The deck of a 20 t cart reaches out past its main girders. This bracket holds up the overhang.

Datum: the girder's outer face and the deck's underside.
- The deck runs out to 169 mm from the girder and is welded along the bracket's top.
- An edge channel, 100 mm high and 50 mm wide, lies against the deck from 111 to 161 mm out, its open side toward the girder. The bracket must support it and be welded to it.
- Worst load: one foot of 49 kN on 200 × 200 mm, flush with the deck's edge, so its centre is 69 mm out. It may stand right over one bracket.
- Brackets stand 360 to 540 mm apart.
- Nothing may show beyond the channel's outer face.
- Indoor use, 1,080 pieces a year.

This is a short cantilever, deepest where it meets the girder. One 15 mm S235 plate does it, laser cut with no bending.

At the root it is 155 mm deep. The 169 mm of the foot that stand beyond the girder give 41.4 kN × 84.5 mm = 3.5 kN m, and the section modulus is 15 × 155² / 6 = 60,000 mm³, so the stress is 58 MPa. Shear is 41,400 / (15 × 155) = 18 MPa.

The lower edge slopes up toward the tip, as the bending falls away. A notch 100 mm high takes the edge channel: its flanges butt against the upright edge 111 mm out, and its underside rests on a tongue. The tongue ends 146 mm out, 15 mm short of the channel's face, which leaves room for a weld and keeps the rib out of sight. Its tip is 3 mm high, so it isn't cut to a feather edge.

The model, in build123d:

```python
"""Rib. Carries the overhang; the edge channel (BAND) sits in its notch.

x runs outward from the cart's middle, y up from the tips of the wheel flanges:
the girder's outer face is at x = 881, the deck's underside at y = 555.
"""

from build123d import *

FLANGE_H = 20
DECK_W = 2100
DECK_Z = FLANGE_H + 550
GAUGE, RAIL_HEAD = 1435, 51  # standard gauge on 24 kg/m rail
RAIL_Y = (GAUGE + RAIL_HEAD) / 2
PLATE = 15
UNDER_Z = DECK_Z - PLATE
LIP = 8  # of the deck past the edge channel's outer face
EDGE_Y = DECK_W / 2 - LIP
BAND_H = 100
BAND_W = 50
BAND_Z = UNDER_Z - BAND_H
GIRDER_IN = 246  # between the girder's two upright plates
GIRDER_OUT_Y = RAIL_Y + GIRDER_IN / 2 + PLATE
RIB_Z, RIB_TIP = 400, 3


def outline(points):
    """A sketch through (x, y) or (x, y, corner radius)."""
    with BuildSketch() as sketch:
        with BuildLine():
            Polyline(*[p[:2] for p in points], close=True)
        make_face()
        for x, y, radius in (p for p in points if len(p) == 3):
            fillet(sketch.vertices().sort_by_distance((x, y, 0))[0], radius)
    return sketch.sketch


def plate(sketch, thickness):
    """A cut plate, with z = 0 in the middle of its thickness."""
    with BuildPart() as part:
        extrude(sketch, amount=thickness / 2, both=True)
    return part.part


mouth, tip = EDGE_Y - BAND_W, EDGE_Y - PLATE

result = plate(outline([(GIRDER_OUT_Y, RIB_Z), (tip, BAND_Z - RIB_TIP), (tip, BAND_Z), (mouth, BAND_Z), (mouth, UNDER_Z), (GIRDER_OUT_Y, UNDER_Z)]), PLATE)
```
